To free a rotary table from its feed worm, the operator swings a small lever through 45°. That lever is your part.

It stands radially in a collar, 36 mm outside and 22 mm inside, which has an M5 thread through its wall. Within the collar is the nose of a sleeve, 21.97 mm across, with a 3.1 mm hole, 2.5 mm deep, in line with the thread. The lever must also key collar and nose together, so that they turn as one.

The table can stand upright. The lever then starts parallel to the machine table and, swung out, leans 45° towards it. In that position the machine table is 35.8 mm from the collar's axis.

Allow for 100 N by hand at the outer end, with coolant and chips about. Quantity: 1,500 a year.

The machine table limits the length. With a 35 mm shank, the tip is 46 mm from the collar's axis and clears the machine table by 2 mm when swung out.  This leaves 28 mm outside the collar for the fingers.

A 100 N pull bends the pin hardest at the collar's face, where the M5 thread has a core of about 4 mm: 100 x 28/6.4 = 440 MPa. Mild steel would bend there, so I chose 42CrMo4. Bright 5 mm bar needs turning only at its ends, and is plated against coolant.

The dog, 3 mm across and 2 mm long, enters the nose's hole and stops 0.5 mm short of its floor, so the shoulder seats on the nose. If the dog alone turns the sleeve, it carries 100 x 46/11 = 418 N, or 59 MPa in shear. The thread is 9 mm long for a 7 mm wall, so it does not run out before the pin seats.

The model, in CadQuery:

```python
"""Lever pin. Screws through the collar onto the sleeve's nose, where its dog keys the two together."""

import cadquery as cq

EDGE = 0.5
LEVER_D = 5
LEVER_L = 35
LEVER_END_R = 1.2
LEVER_DOG_D = 3
LEVER_DOG_L = 2

result = (
    cq.Workplane("XY")
    .circle(LEVER_D / 2)
    .extrude(LEVER_L)
    .faces("<Z")
    .edges()
    .chamfer(EDGE)
    .faces(">Z")
    .edges()
    .fillet(LEVER_END_R)
    .union(cq.Workplane("XY").circle(LEVER_DOG_D / 2).extrude(-LEVER_DOG_L))
)
```
